In the roof of a drone's welded steel cage, two of the rectangular bays each need one member that keeps them from racking.

- The bay lies between two longerons whose inner faces are 975 mm apart, and two cross tubes whose facing sides are 455 mm apart.
- All four are 25 mm square steel tubes at one height. Nothing may stand above or below them.
- In a sliding touchdown the loaded end bay, about 100 kg, pushes sideways at 1 g. Half of that, 500 N, passes through the roof bay as shear across the craft, from either side.
- The welder needs room for a torch at each corner.
- Outdoor use; 40 pieces a year.

Racking can come from either side, so a single diagonal has to work in compression as well as tension. It runs from longeron to longeron, 1,062 mm long and 23° off the cross direction, and sees 500 / cos 23° = 544 N.

Buckling sets the size. A 16 × 0.8 mm round tube in S355 carries about 2.0 kN as a pin-ended strut, 3.7 times the load. A 12 × 0.8 mm tube would carry 0.8 kN, only 1.5 times, which is too little for a thin tube that may get knocked.

Both ends are sawn at the angle that lays them flat on the longerons' inner faces, so no notching is needed. Their centres stand 17.5 mm from the cross tubes, which leaves nearly 9 mm beside the tube for the weld. At 16 mm it stays within the 25 mm height of the roof. It is welded in with the cage and painted with it.

CAD program (build123d, mm):

```python
"""Roof brace. It lies along x, with the middle of one sawn end at the origin; in the roof its y is upright, and its x and z lie level."""

import math
from typing import NamedTuple
from build123d import *

X, Y, Z = Vector(1, 0, 0), Vector(0, 1, 0), Vector(0, 0, 1)
UP = (Align.CENTER, Align.CENTER, Align.MIN)
CUT = Mode.SUBTRACT
SIDES = (-1, 1)


class Section(NamedTuple):
    d: float
    wall: float
    square: bool = False


FRAME, MAST_POST, LIGHT_TUBE = Section(25, 1, True), Section(25, 1.5, True), Section(25, 0.8, True)
FRAME_CORNER = 2
CAGE_BRACE, SIDE_CHORD, STOUT_CHORD, SIDE_LACE = Section(16, 0.8), Section(22, 0.8), Section(22, 1), Section(10, 0.8)
ARM_CHORD, ARM_LACE, JOINT_POST, TIP_POST = Section(16, 0.8), Section(8, 0.8), Section(18, 1), Section(50, 1)
BOOM = Section(25, 0.8)
SKID = Section(32, 1.5)
SPIGOT = Section(22, 2.5)
TOW_PIN = Section(16, 2.5)
HALF = FRAME.d / 2
NODE_GAP = 5                                    # two diagonals meet a chord this far to each side of their node
CAGE_X, CAGE_Y, CAGE_LOW, CAGE_TOP = 500, 1135, 245, 940
BULKHEAD_Y, WINDOW_Y = 670, 190                 # the axes of the bay's two cross tubes, from the middle of the cage
BEARER_X = 200
FLOOR_Z = CAGE_LOW + HALF
BRACE_INSET = 30
TANK_BEARER_X = 125
MAST_X, MAST_LOW, MAST_RAIL = 1617, 690, 55
BRACE_ROOT_Y, BRACE_TIP_Y = 1110, 250
INNER_RAIL_Y, OUTER_RAIL_Y = 275, 310
SIDE_OUTER_NODES, SIDE_INNER_NODES = (590, 816, 1079, 1271, 1440), (570, 845, 1100, 1349, 1510)
KNEE_FOOT_Y, KNEE_TOP_Z, MAST_DIAGONAL_X = 12, 828, 35
ROOT, FOLD, TIP, ANCHOR = (545, CAGE_Y), (2065, 1765), (3000, 2100), (MAST_X + MAST_RAIL, 345)
ARM_TOP, ARM_LOW, ARM_ROOT_LOW = 930, 680, 258
LINK_SPAN, POST_LAND = 68, 16
STAY_DROP = 20                                  # stays and struts meet the posts this far inside the arm's chords
STAY_END_Z, STRUT_END_Z = (886, 910), (862, 934)
INNER_NODES, OUTER_NODES = (590, 950, 1170, 1476, 1714, 1975), (2095, 2365, 2644, 2935)
STAY_NODES, STRUT_NODES = (2955, 2797, 2658, 2477, 2340, 2200, 2070), (2055, 1965, 1880, 1815)
TIP_POST_Z, CANT = (580, 1035), 18
HINGE_PLAY = 0.1
ANCHOR_PLAY = 0.3
PLATE = 3
FOOT_LENGTH = 90
FOOT_PITCH = 64
BUSH_HOLE = 14
FLANGE = 3
CLEAR = {3: 3.4, 4: 4.5, 5: 5.5, 6: 6.6, 8: 9, 10: 10.5, 12: 12.5}
RIVET_NUT_HOLE = 7
SKID_X = 735
BOW_ANGLE = 26
SPIGOT_BOLT = 60
SPIGOT_LENGTH = 95
TOW_PIN_Y = 800
TOW_PIN_LENGTH = 75
BOOM_Y, BOOM_Z, BOOM_TIP = -470, 428, 2590
BOOM_STUB_X, BOOM_STAY_Z = 2370, (458, 530)
SPLIT_Z = 785
CASE_EAR = 13
GEARBOX_RAIL_Z, BEARER_HOLE_Y = SPLIT_Z - CASE_EAR - FLANGE - HALF, 60
PANEL_SCREW_X, PANEL_SCREW_Z = (-428, -142, 142, 428), (-268, 0, 268)
FLOOR_SCREW_X = (-386, -90, 90, 386)
PAN_SCREW_Y = 644
EDGE_SCREW_X = 476
BELLY_SCREW_X = 165
BELLY_SCREW_Y = (-600, -300, 0, 300, 600)
BUFFER_X = 440
STRAP_BOLT_X = 262
ENGINE_MOUNT_X = 280
COOLER_BEARER_X = 880
CAGE_MID = (CAGE_LOW + CAGE_TOP) / 2
BOW_WAY = -X.rotate(Axis.Y, BOW_ANGLE)
SKID_Z = SKID.d / 2


def image(point, sx, sy=1):
    """A point or direction of the right rear quarter, in the quarter (sx, sy)."""
    point = Vector(point)
    return Vector(sx * point.X, sy * point.Y, point.Z)


def facing(point, way, across=None):
    """The place at a point, with its z along a direction."""
    return Plane(origin=Vector(point), x_dir=across, z_dir=Vector(way)).location


def on_line(a, b, x):
    return a + (b - a) * ((x - a.X) / (b.X - a.X))


def level(xy, z):
    return Vector(*xy, z)


def square_to(way, axis):
    return way - axis * way.dot(axis)


class End(NamedTuple):
    """A tube's end: sawn square to a direction, or notched to the tube of diameter d that runs that way."""
    way: Vector
    d: float = 0


class Drilling(NamedTuple):
    """A hole at a point of the tube's axis: in the wall that lies that way, or through both walls."""
    at: Vector
    way: Vector
    d: float
    through: bool = False


class Tube(NamedTuple):
    section: Section
    a: Vector
    b: Vector
    start: End
    end: End
    up: Vector
    holes: tuple

    @property
    def length(self):
        return (self.b - self.a).length

    @property
    def way(self):
        return (self.b - self.a).normalized()

    def plane(self, sx=1, sy=1):
        return Plane(origin=image(self.a, sx, sy), x_dir=image(self.way, sx, sy), z_dir=image(self.up, sx, sy))

    def own(self, way):
        plane = self.plane()
        return Vector(way.dot(plane.x_dir), way.dot(plane.y_dir), way.dot(plane.z_dir))


TUBES = {}
SQUARE_HORN = 7                                 # a square tube ends this far from the axis of the round one that it is notched to


def member(name, section, a, b, start=None, end=None, holes=(), up=None):
    a, b = Vector(a), Vector(b)
    way = (b - a).normalized()
    start = start or End(way)
    end = end or start
    up = up or next(v for v in (square_to(w, way) for w in (start.way, end.way, Z, X)) if v.length > 0.01)
    TUBES[name] = Tube(section, a, b, start, end, up.normalized(), tuple(holes))
    return TUBES[name]


def onto(tube):
    return End(tube.way, tube.section.d)


def lacing(name, section, first, second, nodes):
    """Zigzag diagonals between two chords, through the nodes at these x; the first node lies on the first chord."""
    names = []
    for k, (x0, x1) in enumerate(zip(nodes, nodes[1:])):
        p, q = (first, second) if k % 2 == 0 else (second, first)
        onward = math.copysign(NODE_GAP, (x1 - x0) * p.way.X)
        names.append(f"{name} {'ABCDEF'[k]}")
        member(names[-1], section, on_line(p.a, p.b, x0) + p.way * onward, on_line(q.a, q.b, x1) - q.way * onward, onto(p), onto(q))
    return names


def across_cage(name, y, z, holes=()):
    member(name, FRAME, (HALF - CAGE_X, y, z), (CAGE_X - HALF, y, z), holes=[Drilling(Vector(x, y, z), *rest) for x, *rest in holes])


def along_cage(name, x, y0, y1, z, holes=(), up=None, section=FRAME):
    member(name, section, (x, y0, z), (x, y1, z), holes=[Drilling(Vector(x, y, z), *rest) for y, *rest in holes], up=up)


def bushes(places, way):
    return [(p, way, BUSH_HOLE, True) for p in places]


def foot_holes(middle):
    return [middle + s * FOOT_PITCH / 2 for s in SIDES]


PANEL_NUTS = [(x, Y, RIVET_NUT_HOLE) for x in PANEL_SCREW_X]
FLOOR_NUTS = [(x, Z, RIVET_NUT_HOLE) for x in FLOOR_SCREW_X]
BEARER_BUSHES = bushes([s * BEARER_HOLE_Y for s in SIDES], Z)
POST_Z = (FLOOR_Z, CAGE_TOP - HALF)
ENGINE_HOLES = bushes([s * ENGINE_MOUNT_X for s in SIDES], Z) + [(s * BELLY_SCREW_X, -Z, RIVET_NUT_HOLE) for s in SIDES]
along_cage("Longeron", CAGE_X, -CAGE_Y - HALF, CAGE_Y + HALF, CAGE_TOP, section=LIGHT_TUBE)
along_cage("Low longeron", CAGE_X, -CAGE_Y - HALF, CAGE_Y + HALF, CAGE_LOW, [(y, -Z, RIVET_NUT_HOLE) for y in BELLY_SCREW_Y], section=LIGHT_TUBE)
member("Cage post", LIGHT_TUBE, (CAGE_X, WINDOW_Y, POST_Z[0]), (CAGE_X, WINDOW_Y, POST_Z[1]))
member("Corner post", LIGHT_TUBE, (CAGE_X, CAGE_Y, POST_Z[0]), (CAGE_X, CAGE_Y, POST_Z[1]), up=Y,
       holes=[Drilling(Vector(CAGE_X, CAGE_Y, CAGE_MID + z), Y, RIVET_NUT_HOLE) for z in PANEL_SCREW_Z])
across_cage("Cross tube", WINDOW_Y, CAGE_TOP)
across_cage("End top tube", CAGE_Y, CAGE_TOP, PANEL_NUTS)
across_cage("End floor tube", CAGE_Y, CAGE_LOW, PANEL_NUTS + FLOOR_NUTS + [(s * BUFFER_X, -Z, RIVET_NUT_HOLE) for s in SIDES])
across_cage("Leg cross tube", BULKHEAD_Y, CAGE_LOW, FLOOR_NUTS)
across_cage("Engine cross tube", WINDOW_Y, CAGE_LOW, ENGINE_HOLES)
across_cage("Pan cross tube", WINDOW_Y, CAGE_LOW, ENGINE_HOLES + FLOOR_NUTS)
along_cage("Floor bearer", BEARER_X, WINDOW_Y + HALF, BULKHEAD_Y - HALF, CAGE_LOW, [(PAN_SCREW_Y, Z, RIVET_NUT_HOLE), (BELLY_SCREW_Y[-1], -Z, RIVET_NUT_HOLE)], section=LIGHT_TUBE)
along_cage("Tank bearer", TANK_BEARER_X, BULKHEAD_Y + HALF, CAGE_Y - HALF, CAGE_LOW, section=LIGHT_TUBE)
along_cage("Short bearer", BEARER_X, HALF - WINDOW_Y, WINDOW_Y - HALF, GEARBOX_RAIL_Z, BEARER_BUSHES)
along_cage("Side rail", CAGE_X, WINDOW_Y + HALF, BULKHEAD_Y - HALF, BOOM_Z, bushes(foot_holes(-BOOM_Y), X), X, LIGHT_TUBE)
member("Outrigger", LIGHT_TUBE, (BEARER_X + HALF, 0, CAGE_LOW), (CAGE_X - HALF, 0, CAGE_LOW),
       holes=[Drilling(Vector(STRAP_BOLT_X, 0, CAGE_LOW), Z, BUSH_HOLE, True), Drilling(Vector(EDGE_SCREW_X, 0, CAGE_LOW), Z, RIVET_NUT_HOLE)])
member("End bay brace", CAGE_BRACE, (CAGE_X, BULKHEAD_Y + BRACE_INSET, POST_Z[0]), (CAGE_X, CAGE_Y - BRACE_INSET, POST_Z[1]), End(Z))
member("Mid bay brace", CAGE_BRACE, (CAGE_X, BULKHEAD_Y - BRACE_INSET, BOOM_Z + HALF), (CAGE_X, WINDOW_Y + BRACE_INSET, POST_Z[1]), End(Z))
member("Roof brace", CAGE_BRACE, (HALF - CAGE_X, WINDOW_Y + BRACE_INSET, CAGE_TOP), (CAGE_X - HALF, BULKHEAD_Y - BRACE_INSET, CAGE_TOP), End(X))
FLANK, INNER_RAIL_X, OUTER_RAIL_X = CAGE_X + HALF, MAST_X - MAST_RAIL, MAST_X + MAST_RAIL
GIRDER_TOP = member("Girder top chord", STOUT_CHORD, (FLANK, WINDOW_Y, CAGE_TOP), (INNER_RAIL_X - HALF, WINDOW_Y, CAGE_TOP), End(X))
GIRDER_LOW = member("Girder low chord", SIDE_CHORD, (FLANK, WINDOW_Y, CAGE_LOW), (INNER_RAIL_X - HALF, WINDOW_Y, MAST_LOW), End(X))
BRACE_TOP = member("Side top chord", SIDE_CHORD, (FLANK, BRACE_ROOT_Y, CAGE_TOP), (INNER_RAIL_X - HALF, BRACE_TIP_Y, CAGE_TOP), End(X))
BRACE_LOW = member("Side low chord", SIDE_CHORD, (FLANK, BRACE_ROOT_Y, CAGE_LOW), (INNER_RAIL_X - HALF, BRACE_TIP_Y, MAST_LOW), End(X))
GIRDER_LACING = lacing("Girder diagonal", SIDE_LACE, GIRDER_LOW, GIRDER_TOP, SIDE_INNER_NODES)
SIDE_LACING = lacing("Side diagonal", SIDE_LACE, BRACE_LOW, BRACE_TOP, SIDE_OUTER_NODES)
COOLER_BEARER_Z = on_line(GIRDER_LOW.a, GIRDER_LOW.b, COOLER_BEARER_X).Z
member("Cooler bearer", FRAME, (COOLER_BEARER_X, -WINDOW_Y, COOLER_BEARER_Z), (COOLER_BEARER_X, WINDOW_Y, COOLER_BEARER_Z), onto(GIRDER_LOW), up=Z,
       holes=[Drilling(Vector(COOLER_BEARER_X, y, COOLER_BEARER_Z), *rest) for y, *rest in BEARER_BUSHES])
along_cage("Mast top rail", INNER_RAIL_X, -INNER_RAIL_Y, INNER_RAIL_Y, CAGE_TOP)
along_cage("Mast low rail", INNER_RAIL_X, BOOM_Y - FOOT_LENGTH / 2 - 5, OUTER_RAIL_Y, MAST_LOW, bushes(foot_holes(BOOM_Y), Z))
along_cage("Mast outer rail", OUTER_RAIL_X, -OUTER_RAIL_Y, OUTER_RAIL_Y, CAGE_TOP)
GUARD_Z = (MAST_LOW + CAGE_TOP) / 2
member("Mast post", MAST_POST, (INNER_RAIL_X, WINDOW_Y, MAST_LOW + HALF), (INNER_RAIL_X, WINDOW_Y, CAGE_TOP - HALF), up=Y,
       holes=[Drilling(Vector(INNER_RAIL_X, WINDOW_Y, GUARD_Z), Y, RIVET_NUT_HOLE)])
member("Mast knee", SIDE_LACE, (INNER_RAIL_X, KNEE_FOOT_Y, MAST_LOW + HALF), (INNER_RAIL_X, WINDOW_Y - HALF, KNEE_TOP_Z), End(Z), End(Y))
member("Mast diagonal", SIDE_LACE, (MAST_X - MAST_DIAGONAL_X, WINDOW_Y, MAST_LOW - HALF), (MAST_X + MAST_DIAGONAL_X, WINDOW_Y, CAGE_TOP + HALF), End(Z))
INNER_WAY = (level(FOLD, 0) - level(ROOT, 0)).normalized()
LINK = tuple(level(FOLD, 0) - INNER_WAY * LINK_SPAN)[:2]
FOLD_Z = (ARM_LOW - POST_LAND, ARM_TOP + POST_LAND)
ROOT_POST = member("Root post", JOINT_POST, level(ROOT, CAGE_LOW - HALF + FLANGE + HINGE_PLAY), level(ROOT, CAGE_TOP + HALF - FLANGE - HINGE_PLAY))
LINK_POST = member("Link post", JOINT_POST, level(LINK, FOLD_Z[0] - FLANGE - HINGE_PLAY), level(LINK, FOLD_Z[1] + FLANGE + HINGE_PLAY))
INNER_TOP = member("Inner top chord", ARM_CHORD, level(ROOT, ARM_TOP), level(LINK, ARM_TOP), onto(ROOT_POST))
INNER_LOW = member("Inner low chord", ARM_CHORD, level(ROOT, ARM_ROOT_LOW), level(LINK, ARM_LOW), onto(ROOT_POST))
INNER_LACING = lacing("Inner diagonal", ARM_LACE, INNER_LOW, INNER_TOP, INNER_NODES)
LEAN = Vector(-TIP[1], TIP[0], 0).normalized()
MOTOR_AXIS = Z * math.cos(math.radians(CANT)) + LEAN * math.sin(math.radians(CANT))
FOLD_POST = member("Fold post", JOINT_POST, level(FOLD, FOLD_Z[0]), level(FOLD, FOLD_Z[1]))
ANCHOR_POST = member("Anchor post", JOINT_POST, level(ANCHOR, MAST_LOW - HALF + FLANGE + ANCHOR_PLAY), level(ANCHOR, CAGE_TOP + HALF - FLANGE - ANCHOR_PLAY))
MOTOR_POST = member("Tip post", TIP_POST, level(TIP, TIP_POST_Z[0]), level(TIP, TIP_POST_Z[1]), End(MOTOR_AXIS))
OUTER_TOP = member("Outer chord", ARM_CHORD, level(FOLD, ARM_TOP), level(TIP, ARM_TOP), onto(FOLD_POST), onto(MOTOR_POST))
OUTER_LOW = OUTER_TOP._replace(a=level(FOLD, ARM_LOW), b=level(TIP, ARM_LOW))
STAY_TOP = member("Stay top chord", ARM_CHORD, level(TIP, ARM_TOP - STAY_DROP), level(ANCHOR, STAY_END_Z[1]), onto(MOTOR_POST), onto(ANCHOR_POST))
STAY_LOW = member("Stay low chord", ARM_CHORD, level(TIP, ARM_LOW + STAY_DROP), level(ANCHOR, STAY_END_Z[0]), onto(MOTOR_POST), onto(ANCHOR_POST))
STRUT_TOP = member("Strut top chord", ARM_CHORD, level(FOLD, ARM_TOP - STAY_DROP), level(ANCHOR, STRUT_END_Z[1]), onto(FOLD_POST))
STRUT_LOW = member("Strut low chord", ARM_CHORD, level(FOLD, ARM_LOW + STAY_DROP), level(ANCHOR, STRUT_END_Z[0]), onto(FOLD_POST))
OUTER_LACING = lacing("Outer diagonal", ARM_LACE, OUTER_TOP, OUTER_LOW, OUTER_NODES)
STAY_LACING = lacing("Stay diagonal", ARM_LACE, STAY_LOW, STAY_TOP, STAY_NODES)
STRUT_LACING = lacing("Strut diagonal", ARM_LACE, STRUT_TOP, STRUT_LOW, STRUT_NODES)
BOOM_TUBE = member("Boom tube", BOOM, (FLANK + FLANGE + PLATE, BOOM_Y, BOOM_Z), (BOOM_TIP, BOOM_Y, BOOM_Z))
BOOM_HANGER = member("Boom hanger", STOUT_CHORD, (INNER_RAIL_X, BOOM_Y, BOOM_Z), (INNER_RAIL_X, BOOM_Y, MAST_LOW - HALF - FLANGE - PLATE), onto(BOOM_TUBE), End(Z))
BOOM_STUB = member("Boom stub", JOINT_POST, (BOOM_STUB_X, BOOM_Y, BOOM_Z), (BOOM_STUB_X, BOOM_Y, BOOM_STAY_Z[0] + POST_LAND), onto(BOOM_TUBE), End(Z))
member("Boom stay", SIDE_LACE, (BOOM_STUB_X, BOOM_Y, BOOM_STAY_Z[0]), (INNER_RAIL_X, BOOM_Y, BOOM_STAY_Z[1]), onto(BOOM_STUB), onto(BOOM_HANGER))
SKID_NODE = Vector(SKID_X, BULKHEAD_Y, SKID_Z)
member("Skid spigot", SPIGOT, SKID_NODE, SKID_NODE + BOW_WAY * SPIGOT_LENGTH, End(Y, SKID.d), End(BOW_WAY), [Drilling(SKID_NODE + BOW_WAY * SPIGOT_BOLT, Y, CLEAR[6], True)])
member("Tow pin", TOW_PIN, (SKID_X, TOW_PIN_Y, SKID_Z), (SKID_X, TOW_PIN_Y, SKID_Z + TOW_PIN_LENGTH), End(Y, SKID.d), End(Z))


def tube_section(section, plane):
    with BuildSketch(plane) as sketch:
        if section.square:
            RectangleRounded(section.d, section.d, FRAME_CORNER)
            RectangleRounded(section.d - 2 * section.wall, section.d - 2 * section.wall, FRAME_CORNER - section.wall, mode=CUT)
        else:
            Circle(section.d / 2)
            Circle(section.d / 2 - section.wall, mode=CUT)
    return sketch.sketch


name = "Roof brace"

tube, spare = TUBES[name], 60
with BuildPart() as part:
    extrude(tube_section(tube.section, Plane.YZ.offset(-spare)), tube.length + 2 * spare)
    for x, end, inward in ((0, tube.start, 1), (tube.length, tube.end, -1)):
        way = tube.own(end.way)
        normal = (square_to(X, way) if end.d else way * way.X).normalized() * inward
        horn = SQUARE_HORN * inward if end.d and tube.section.square else 0
        split(bisect_by=Plane((x + horn, 0, 0), z_dir=normal), keep=Keep.TOP)
        if end.d:
            with Locations(facing((x, 0, 0), way, square_to(-X * inward, way))):
                Cylinder(end.d / 2, 4 * spare, mode=CUT)
    for hole in tube.holes:
        with Locations(facing(((hole.at - tube.a).length, 0, 0), tube.own(hole.way))):
            Cylinder(hole.d / 2, 2 * tube.section.d, align=Align.CENTER if hole.through else UP, mode=CUT)

result = part.part
```
